Ten leads and hoses pass up through the middle of a robot's turning joint. They need a fixed lining that also keeps the joint's grease away from them. Heights count from the underside of the fixed top plate.

- The plate is 30 thick with a 65 mm bore; the lining goes in from below and is held there. M6 threads can be cut in the plate.
- A rotary lip seal for a 65 mm shaft turns round it at heights 187 to 197, at 85°/s.
- A gear with a 68 mm bore turns round it from 103 to 179.
- The bundle is 47 across. A plastic bush with a 3 mm wall and a rim 64 across goes into each mouth.
- Grease must not creep down through the plate's bore.
- 120 a year.

Seal and bore both ask for 65 mm outside, and the bundle with its bushes needs at least 53 inside. I bore it to 57, which leaves 51 in the bushes and a steel wall of 4 mm.

It is turned from S355 hollow bar, so that running surface, spigot and flange face come true to each other. At 85°/s the seal rubs at only about 50 mm/s, so the surface is blackened and not hardened. But turning leaves a fine spiral that can carry grease past the lip. So from height 185 up to the taper the tube is turned 0.2 mm oversize and, before blackening, plunge-ground to Ra 0.2 to 0.8 µm; the wheel doesn't travel along the tube, and so leaves no spiral. For this the tube is clocked on its spigot, which keeps the running surface true, and it is ground down to the spigot's 64.96 mm, because it has to pass through the plate's bore.

The tube rises to 205, 8 mm past the seal. Its end tapers by 1 mm over the last 3, which lets the seal's lip slide on. The upper bush goes in after the seal: its rim stands 0.5 mm proud of the tapered end and would catch the lip. Round the gear's bore 1.5 mm stays free.

Below, a flange 100 across and 8 thick takes four M6 screws on an 84 circle. A groove at height 10 holds a 2 mm O-ring inside the plate's bore and stops the grease; 2.5 mm of wall remains under it.

The model, in FreeCAD:

```python
"""Cable sleeve."""

import math
import FreeCAD as App
import Part
from FreeCAD import Vector

UP = Vector(0, 0, 1)
CLEAR = {3: 3.4, 4: 4.5, 5: 5.5, 6: 6.6, 8: 9, 10: 11, 12: 13.5, 16: 18}
SPIGOT_PLAY = 0.04  # comes off every spigot


def polar(r, angle):
    return r * math.cos(math.radians(angle)), r * math.sin(math.radians(angle))


def ring(d, count, first=0):
    return [polar(d / 2, first + 360 * k / count) for k in range(count)]


def both(v, middle=0):
    return [middle - v, middle + v]


def level(points, z):
    return [Vector(x, y, z) for x, y in points]


THIN_GROOVE_W = 2.7
THIN_GROOVE_DEPTH = 1.5
SLEEVE_D, SLEEVE_BORE, SLEEVE_FLANGE, SLEEVE_FLANGE_T, SLEEVE_L = 65, 57, 100, 8, 205
SLEEVE_CIRCLE = ring(84, 4, 45)
SLEEVE_HOLES = [Part.makeCylinder(CLEAR[6] / 2, SLEEVE_FLANGE_T, mouth, UP)
                for mouth in level(SLEEVE_CIRCLE, -SLEEVE_FLANGE_T)]
SLEEVE_RING_Z = 10


def turned(points):
    corners = [Vector(r, 0, z) for r, z in points]
    profile = Part.Face(Part.makePolygon(corners + corners[:1]))
    return profile.revolve(Vector(0, 0, 0), UP, 360)


def groove(r0, r1, z0, z1):
    return turned([(r0, z0), (r1, z0), (r1, z1), (r0, z1)])


SLEEVE_RING = SLEEVE_D - 2 * THIN_GROOVE_DEPTH


def sleeve_section():
    r, bore, rim = (SLEEVE_D - SPIGOT_PLAY) / 2, SLEEVE_BORE / 2, SLEEVE_FLANGE / 2
    return [(bore + 1, -SLEEVE_FLANGE_T), (rim, -SLEEVE_FLANGE_T), (rim, 0), (r, 0), (r, SLEEVE_L - 3), (r - 1, SLEEVE_L),
            (bore + 1, SLEEVE_L), (bore, SLEEVE_L - 1), (bore, 1 - SLEEVE_FLANGE_T)]


def make_cable_sleeve():
    """The seal's track, from height 185 up to the taper, is plunge-ground to Ra 0.2 to 0.8 before blackening."""
    part = turned(sleeve_section())
    part = part.cut(groove(SLEEVE_RING / 2, SLEEVE_D, *both(THIN_GROOVE_W / 2, SLEEVE_RING_Z)))
    return part.cut(SLEEVE_HOLES)


result = make_cable_sleeve()
Part.show(result)
```
